This is the lower body of a fogger that stands on a robot's steel tray, 2 mm up on rubber rings. From the tray's top and the fogger's middle (y rearward), a tank of 360 x 350 mm rests on it at 167 mm height, up to 190 N; a basin stands inside and bears part of that load, its screw seats 123 high at ±120, -115 and ±100, 118. The tray's screws come up at ±120, ±148, two 20 mm sockets sit at ±22, -110, and a circuit board needs holes at ±70, ±65, the rear two through the feet of an air duct of 1.5 mm sheet. The front takes a 148 x 103 panel with a potentiometer and a lamp, 102 high; the back takes a clip-on filter pocket, 146 wide, over an air inlet of 112 x 26, 32 high, and lets out a 12 mm hose at x -130, 40 high. Spilt disinfectant runs down the back; 500 a year.

So many seats in one body call for a moulding. I use ABS with 3 mm walls, drafted 1 degree from the 167 mm rim, where the outline is the tank's own. Inside corners are rounded 1.6 mm between walls.

Four pillars carry the basin. Each is 22 mm across and cored to 17 from below, so no thick lump sinks the surface, and a slim boss on top takes a tapping screw. Four bosses with 15 mm deep holes meet the tray's screws.

The mould needs two slides. The front one forms the panel's bed, 1 mm deep, with its holes. The rear one forms the inlet, the slots for the pocket's hooks and the hose's hole. It also forms a gable above the inlet, 200 mm wide and 7.5 proud, which leads spilt liquid past both ends of the 146 mm pocket. The hose's hole, 130 from the middle, lies outside the gable, and some liquid can seep in round the hose. Two 4 mm holes in the floor drain whatever still gets in.

The part in CadQuery (millimetres):

```python
"""Casing."""

import math
import cadquery as cq

SIDES = (1, -1)  # left, right
SKIN = 1.5
CLEAR = {3: 3.4, 4: 4.5, 5: 5.5, 6: 6.6, 8: 9}  # clearance holes
HOSE_D = 12
PCB_EDGE = 5
FOG_W = 360
FOG_D = 350
SEAM = 167
FOG_FOOT = 2
FOG_R, FOG_BEVEL, WALL, DRAFT = 40, 10, 3, 1
LEAN = math.tan(math.radians(DRAFT))
CORNER_R = 1.6
ROOT_R = 0.8
FEET = [(s * 120, t * 148) for s in SIDES for t in SIDES]
FOOT_PILOT = 3.8
FOOT_PILOT_L = 15
LEGS = [(s * x, y) for s in SIDES for x, y in ((120, -115), (100, 118))]  # of the tank; unlike at front and back, so that it seats one way only
LEG_Z = 127
LEG_PLAY = 1
CUP_Z, BOSS_H = LEG_Z - LEG_PLAY, 14  # the basin's cups take the legs, and are screwed to the pillars' bosses
PILLAR_D, PILLAR_BORE, PILLAR_TOP = 22, 17, CUP_Z - WALL - BOSS_H  # hollow
SOCKETS, SOCKET_HOLE = [(s * 22, -110) for s in SIDES], 20.2  # GX20 power and signal sockets
FASCIA_W = 148
FASCIA_H = 103
FASCIA_Z = 102
FASCIA_R = 7
FASCIA_SINK = 1
LED_UP = 35
POT_HOLE = 7.3
POT_TAB = 7.8
INLET_W, INLET_H, INLET_R, INLET_Z = 112, 26, 5, 32  # air inlet at the back
HOOK_W = 8
HOOK_X = 66
HOOK_YS = (8, -8)
EAVE_W, EAVE_Z, EAVE_RISE, EAVE_OUT, EAVE_T = 200, 106, 16, 7.5, 1.8  # a gable that leads what runs down the back past both ends of the filter pocket
HOSE_AT = (130, 8)  # where the overflow's hose leaves the casing, from the inlet's middle
WEEP_HOLES = [(s * 105, 0) for s in SIDES]
FOG_BOARD = (150, 140)


def board_holes(size, middle=(0, 0)):
    return [(middle[0] + s * (size[0] / 2 - PCB_EDGE), middle[1] + t * (size[1] / 2 - PCB_EDGE)) for s in SIDES for t in SIDES]


def cones(places, z, bottom_r, top_r, height):
    """Upright cones that stand at height z."""
    cone = cq.Solid.makeCone(bottom_r, top_r, height)
    return cq.Workplane("XY", origin=(0, 0, z)).pushPoints(places).eachpoint(lambda loc: cone.moved(loc), True)


def level_circles(part, heights, min_r, max_r):
    """A piece's level round edges at some heights."""
    return part.edges("%CIRCLE").filter(
        lambda edge: min_r < edge.radius() < max_r and any(abs(edge.Center().z - z) < 0.001 for z in heights)
    )


def fog_wall(z, side):
    """The fogger's drafted front (-1) or back (1) at height z, looking outward."""
    return cq.Plane(origin=(0, side * (FOG_D / 2 - (SEAM - z) * LEAN), z), xDir=(-side, 0, 0), normal=(0, side, -LEAN))


FASCIA_PLANE = fog_wall(FASCIA_Z, -1)
INLET_PLANE = fog_wall(INLET_Z, 1)
EAVE_PLANE = fog_wall(EAVE_Z, 1)


def fog_body(inset):
    """The casing's outer shape, drafted from the seam; with an inset, the room inside it."""
    height = SEAM - FOG_FOOT - inset
    top = cq.Face.makePlane(FOG_D - 2 * inset, FOG_W - 2 * inset, (0, 0, SEAM)).outerWire()
    bottom = top.offset2D(-height * LEAN, "intersection")[0].moved(cq.Location((0, 0, -height)))
    body = cq.Solid.makeLoft([top, bottom]).clean()

    # the two round edges run along y, and the faces at its ends are bevelled
    round_edges = [e for e in body.Edges() if e.Center().z < SEAM - height + 1 and abs(e.Center().x) > 1]
    body = body.fillet(FOG_R - inset, round_edges).clean()
    ends = sorted(body.Faces(), key=lambda face: face.Center().y)
    bevel_edges = [e for face in (ends[0], ends[-1]) for e in face.Edges() if e.Center().z < SEAM - 1]
    return body.chamfer(FOG_BEVEL - 0.6 * inset, None, bevel_edges).clean()


def fog_room():
    """The room inside the casing, rounded along its bevels."""
    room = fog_body(WALL)
    bevels = [face for face in room.Faces() if 0.5 < abs(face.normalAt().y) < 0.9]
    edges = [e for face in bevels for e in face.Edges() if abs(e.tangentAt(0.5).y) < 0.5]
    return room.fillet(CORNER_R, edges).clean()


def fascia_bed():
    return cq.Sketch().rect(FASCIA_W + 0.6, FASCIA_H + 0.6).vertices().fillet(FASCIA_R + 0.3).reset()


def inlet_holes():
    return (
        cq.Sketch()
        .rect(INLET_W, INLET_H)
        .vertices()
        .fillet(INLET_R)
        .reset()
        .push([(s * (HOOK_X - 1.4), y) for s in SIDES for y in HOOK_YS])
        .rect(3, HOOK_W + 0.6)
        .reset()
        .push([HOSE_AT])
        .circle(HOSE_D / 2 + 0.5)
        .reset()
    )


def eave_section(inset):
    """The gable's corners, with all its sides moved inward by the inset."""
    slope = EAVE_RISE / (EAVE_W / 2)
    x = EAVE_W / 2 - inset
    rise = inset * math.hypot(1, slope)
    ridge = [(-x, slope * inset), (0, EAVE_RISE), (x, slope * inset)]
    return [(x, y + rise) for x, y in ridge] + [(x, y + EAVE_T - rise) for x, y in ridge[::-1]]


casing = cq.Workplane(obj=fog_body(0)).cut(cq.Workplane(obj=fog_room()))

# pillars under the basin
tall = PILLAR_TOP - FOG_FOOT
casing = casing.union(cones(LEGS, FOG_FOOT, PILLAR_D / 2, PILLAR_D / 2 - tall * LEAN, tall))
casing = casing.cut(cones(LEGS, FOG_FOOT, PILLAR_BORE / 2, PILLAR_BORE / 2 - (tall - WALL) * LEAN, tall - WALL))
casing = level_circles(casing, (FOG_FOOT + WALL, PILLAR_TOP - WALL), WALL, PILLAR_D / 2).fillet(CORNER_R)
casing = casing.union(cones(LEGS, PILLAR_TOP, 4.75, 4.5, BOSS_H))
casing = casing.cut(cones(LEGS, PILLAR_TOP, 3.2 / 2, 3.5 / 2, BOSS_H))

# bosses for the tray's screws
casing = casing.union(cones(FEET, FOG_FOOT, 5.3, 5, FOOT_PILOT_L + WALL))
casing = casing.cut(cones(FEET, FOG_FOOT, FOOT_PILOT / 2 + 0.1, FOOT_PILOT / 2 - 0.1, FOOT_PILOT_L))

# as high as the air duct's feet
casing = casing.union(cones([(x, y) for x, y in board_holes(FOG_BOARD) if y < 0], FOG_FOOT + WALL, 5, 4.8, SKIN))
casing = level_circles(casing, (FOG_FOOT + WALL, PILLAR_TOP), WALL, 2 * WALL).fillet(ROOT_R)

for places, d in ((SOCKETS, SOCKET_HOLE), (board_holes(FOG_BOARD), CLEAR[3]), (WEEP_HOLES, 4)):
    casing = casing.cut(cq.Workplane("XY", origin=(0, 0, FOG_FOOT)).pushPoints(places).circle(d / 2).extrude(WALL + SKIN))

casing = casing.cut(cq.Workplane(FASCIA_PLANE).placeSketch(fascia_bed()).extrude(FASCIA_SINK, both=True))

# for the potentiometer's bush and tab, and for the lamp
casing = casing.cut(cq.Workplane(FASCIA_PLANE).circle(POT_HOLE / 2).extrude(-2 * WALL))
casing = casing.cut(cq.Workplane(FASCIA_PLANE).pushPoints([(POT_TAB, 0), (0, LED_UP)]).circle(3.1 / 2).extrude(-2 * WALL))

casing = casing.cut(cq.Workplane(INLET_PLANE).placeSketch(inlet_holes()).extrude(2 * WALL, both=True))

eave = (
    cq.Workplane(EAVE_PLANE)
    .workplane(offset=-1)
    .polyline(eave_section(0))
    .close()
    .workplane(offset=EAVE_OUT + 1)
    .polyline(eave_section((EAVE_OUT + 1) * math.tan(math.radians(2 * DRAFT))))
    .close()
    .loft(ruled=True)
)
casing = casing.union(eave)

result = casing
```
